We need the sheet for a brushless motor's stator. The finished stack is 43 mm high and also forms the motor's outer skin, inside a 90 mm square frame.

All positions are from the rotor's axis. The rotor is 49 mm across, has ten poles and turns at up to 3,000 rpm. Twelve coils, one to a tooth, have 32 turns of 0.7 mm wire each. They are needle-wound through the slot mouths over 1 mm of insulation. Brackets at both ends are bored 98.05 mm to centre the stack.

Four M4 screws pass through at radius 44, at 30, 120, 210 and 300 degrees, and a 4 mm spring pin at 150 degrees. M8 bolts with 15 mm washers stand at ±36.77 in both directions and must go in from behind. Volume: 1,032,000 sheets a year.

A million sheets a year means a progressive die. Ten poles at 3,000 rpm give 250 Hz, which 0.5 mm M400-50A handles at reasonable loss; 86 sheets make the 43 mm. A black oxide film insulates the sheets and protects the visible edges.

The outline is a 98 mm circle cut to 89.6 mm flats, so the round parts centre in the brackets and the flats stay inside the frame. Corner notches of 7.5 mm radius just let the bolts and their washers pass.

The bore is 50 mm, 0.5 mm off the rotor. Teeth are 6.5 mm wide, and the slots reach out to flats 36 mm from the axis. The yoke has to carry half a tooth's flux, so 3.25 mm would do. Behind the screw holes' teeth 5.7 mm remains, which also makes the stack stiff enough to serve as the housing. Slot mouths of 2.5 mm admit the needle.

The part in CadQuery (millimetres):

```python
"""Stator lamination."""

import math
import cadquery as cq

FRAME = 90
BOLT_CIRCLE = 104  # four M8 mounting bolts, PCD 104
BOLT_XY = BOLT_CIRCLE / 2 * math.cos(math.radians(45))
SHEET = 0.5
M4_CLEAR = 4.5


def polar(radius, angle):
    return radius * math.cos(math.radians(angle)), radius * math.sin(math.radians(angle))


NOTCH_R = 7.5  # about each bolt: for an ISO 4762 M8 head on an ISO 7092 washer, and its key; the nuts go behind the machine's plate
STACK_D = 98
STACK_FLATS = 89.6
TIES = [polar(44, 30 + 90 * k) for k in range(4)]
BOND_AT = polar(44, 150)
BOND_PIN = (4, 50, 0.5, 0.5)
SLOTS = 12
HALF_SLOT = 180 / SLOTS
STATOR_BORE = 50
TOOTH_W, SHOE_AT, YOKE_AT, SLOT_MOUTH, SLOT_R = 6.5, 27, 36, 2.5, 0.5


def notch(radius):
    """One of the four corners that are cut back for the mounting bolts' heads."""
    middle = BOLT_XY - radius + FRAME / 4
    return (
        cq.Workplane("XY")
        .center(middle, middle)
        .rect(FRAME / 2, FRAME / 2)
        .extrude(SHEET)
        .edges("|Z")
        .fillet(radius)
    )


def slot_corners():
    """One winding slot about the x axis, from its mouth round the side of +y."""
    cos, sin = polar(1, HALF_SLOT)
    side = [(u * cos + TOOTH_W / 2 * sin, u * sin - TOOTH_W / 2 * cos) for u in (SHOE_AT, YOKE_AT)]
    lip = (SHOE_AT - SLOT_MOUTH / 2 * sin) / cos
    half = [(STATOR_BORE / 2 - 1.5, SLOT_MOUTH / 2), (lip, SLOT_MOUTH / 2), *side]
    return [*half, (YOKE_AT / cos, 0), *[(x, -y) for x, y in reversed(half)]]


slot = (
    cq.Workplane("XY")
    .polyline(slot_corners())
    .close()
    .extrude(SHEET)
    .edges("|Z")
    .filter(lambda e: abs(e.Center().y) > SLOT_MOUTH)
    .fillet(SLOT_R)
)

sheet = (
    cq.Workplane("XY")
    .rect(STACK_FLATS, STACK_FLATS)
    .extrude(SHEET)
    .intersect(cq.Workplane("XY").circle(STACK_D / 2).circle(STATOR_BORE / 2).extrude(SHEET))
)
corner = notch(NOTCH_R)
for k in range(4):
    sheet = sheet.cut(corner.rotate((0, 0, 0), (0, 0, 1), 90 * k))
for k in range(SLOTS):
    sheet = sheet.cut(slot.rotate((0, 0, 0), (0, 0, 1), HALF_SLOT + 360 / SLOTS * k))

result = (
    sheet
    .pushPoints(TIES)
    .circle(M4_CLEAR / 2)
    .cutThruAll()
    .pushPoints([BOND_AT])
    .circle(BOND_PIN[0] / 2)
    .cutThruAll()
)
```
